A demonstration hand takes its power from a pocket-size box, at most 100 x 45 x 20 mm; 120 a year. You design the shell. A separate 1.5 mm floor plate closes it from below, and the battery must be changeable from above.

Origin: centre of the underside, y along the box.
- Battery: 29 x 56 x 11.2 mm, on the floor plate, centred at y = 7.
- Lid: 33 x 65 x 1.3 mm, centred at y = 5.5, flush on top. Two tongues hook in at its front end; two side catches, 7 mm wide at y = 23, need a ledge at z = 6.
- Circuit board: 35 x 15.5 x 1.6 mm, with one corner cut away round the charging jack, underside at z = 6, centred at y = -34, with holes at x = ±14, y = -38.5. Its slide switch's lever, at x = 0, y = -36, moves 2 mm.
- Charging jack: 5 x 5 x 9 mm with a 3 mm nose, at x = 13.5, y = -32.5. A post on the floor plate bears the push of the plug.
- Supply lead: 2.4 mm, leaving the end wall at z = 3.7.

Expect drops and daily plugging.

Height adds up from the battery: 1.5 mm floor, 11.2 mm pack, 1 mm for a foam pad and 1.3 mm lid make 15 mm. Board, pack and the far end's screw bosses in line take 85 mm inside, so with 1.5 mm walls the shell is 88 x 40 x 15 mm.

Its ledges, bosses and pockets would need a costly mould. At 120 a year I print it in PA12, tumble it smooth and dye it tan. Corners of 5 mm and a 2 mm top edge suit a pocket.

The lid lies in a recess with 0.25 mm of gap all round. A seat at each end carries it, the tongues hook under the front one, and ledges along both sides end at z = 6 for the catches. A notch lets a fingernail under the rear edge.

Four 5 mm bosses hang from the roof for screws from below; two also clamp the board. A square pocket, 3 mm deep, steadies the jack against sideways pulls. The switch, jack and lead each have their opening.

CAD program (CadQuery, mm):

```python
"""Battery box."""

import cadquery as cq

BOARD_T = 1.6
BOX_W = 40
BOX_L = 88
BOX_H = 15
BOX_R = 5
BOX_EDGE = 2
BOX_WALL = 1.5
LID_W = 33
LID_L = 65
LID_Y = 5.5
LID_T = 1.3
LID_GAP = 0.25
SWITCH_AT, SWITCH_SLOT, JACK_AT, JACK_HOLE, BOX_LEAD_Z = (0, -36), (7, 4.5), (13.5, -32.5), 3.2, 3.7
JACK_W, JACK_L, JACK_PLAY, JACK_WALL, JACK_HELD = 5, 9, 0.2, 0.9, 3  # the charging jack, and the pocket under the roof that holds it
SUPPLY_LEAD_D = 2.4
LEDGE_Z = 6
NAIL_NOTCH = (8, 2.5, 1)
LID_SEAT = 1.5
LID_SEAT_T = 1.4
BOX_SCREWS, BOX_BOSS_D = [(x, y) for y in (-38.5, 39) for x in (-14, 14)], 5
POWER_BOARD_Z = 6


def slab(x0, x1, y0, y1, z0, z1):
    return cq.Workplane("XY", origin=(x0, y0, z0)).box(x1 - x0, y1 - y0, z1 - z0, centered=False)


LID_FRONT, LID_REAR, LID_UNDER = LID_Y - LID_L / 2, LID_Y + LID_L / 2, BOX_H - LID_T

inner, roof = (BOX_W - 2 * BOX_WALL, BOX_L - 2 * BOX_WALL), BOX_H - BOX_WALL
cavity = cq.Workplane("XY").rect(*inner).extrude(roof).edges("|Z").fillet(BOX_R - BOX_WALL)
box = (
    cq.Workplane("XY")
    .rect(BOX_W, BOX_L)
    .extrude(BOX_H)
    .edges("|Z")
    .fillet(BOX_R)
    .faces(">Z")
    .edges()
    .fillet(BOX_EDGE)
    .cut(cavity)
    .union(slab(-inner[0] / 2 - 0.1, inner[0] / 2 + 0.1, LID_FRONT + 2, LID_REAR - 2, LEDGE_Z, roof - 0.2))  # the sides' ledges
    .union(slab(-LID_W / 2 - 1, LID_W / 2 + 1, LID_FRONT - 1, LID_REAR + 1.5, LID_UNDER - LID_SEAT_T, roof + 0.1))
    .union(slab(-NAIL_NOTCH[0] / 2 - 1, NAIL_NOTCH[0] / 2 + 1, LID_REAR - LID_SEAT, inner[1] / 2 + 0.1, LID_UNDER - NAIL_NOTCH[2] - 1, roof + 0.1))
)
for x, y in BOX_SCREWS:
    foot = POWER_BOARD_Z + BOARD_T * (y < 0)
    boss = cq.Workplane("XY", origin=(x, y, foot))
    box = box.union(boss.circle(BOX_BOSS_D / 2).extrude(roof - foot + 0.1))
    box = box.cut(boss.circle(1.75 / 2).extrude(roof - 0.8 - foot))

# the jack's pocket
jack = cq.Workplane("XY", origin=(*JACK_AT, roof))
pocket = JACK_W + 2 * JACK_PLAY
box = box.union(jack.rect(pocket + 2 * JACK_WALL, pocket + 2 * JACK_WALL).extrude(-JACK_HELD))
box = box.cut(jack.rect(pocket, pocket).extrude(-JACK_L))

box = (
    box.cut(slab(-LID_W / 2 - LID_GAP, LID_W / 2 + LID_GAP, LID_FRONT - LID_GAP, LID_REAR + LID_GAP, LID_UNDER, BOX_H))
    .cut(slab(-LID_W / 2 - LID_GAP, LID_W / 2 + LID_GAP, LID_FRONT + LID_SEAT, LID_REAR - LID_SEAT, 0, BOX_H))
    .cut(slab(-NAIL_NOTCH[0] / 2, NAIL_NOTCH[0] / 2, LID_Y, LID_REAR + LID_GAP + NAIL_NOTCH[1], LID_UNDER - NAIL_NOTCH[2], BOX_H))  # a nail gets under the lid here
    .cut(cq.Workplane("XY", origin=(*SWITCH_AT, roof)).box(*SWITCH_SLOT, 5))
    .cut(cq.Workplane("XY", origin=(*JACK_AT, roof - 1)).circle(JACK_HOLE / 2).extrude(5))
    .cut(cq.Workplane("XZ", origin=(0, -BOX_L / 2 - 1, BOX_LEAD_Z)).circle((SUPPLY_LEAD_D + 0.3) / 2).extrude(-4))
)

result = box
```
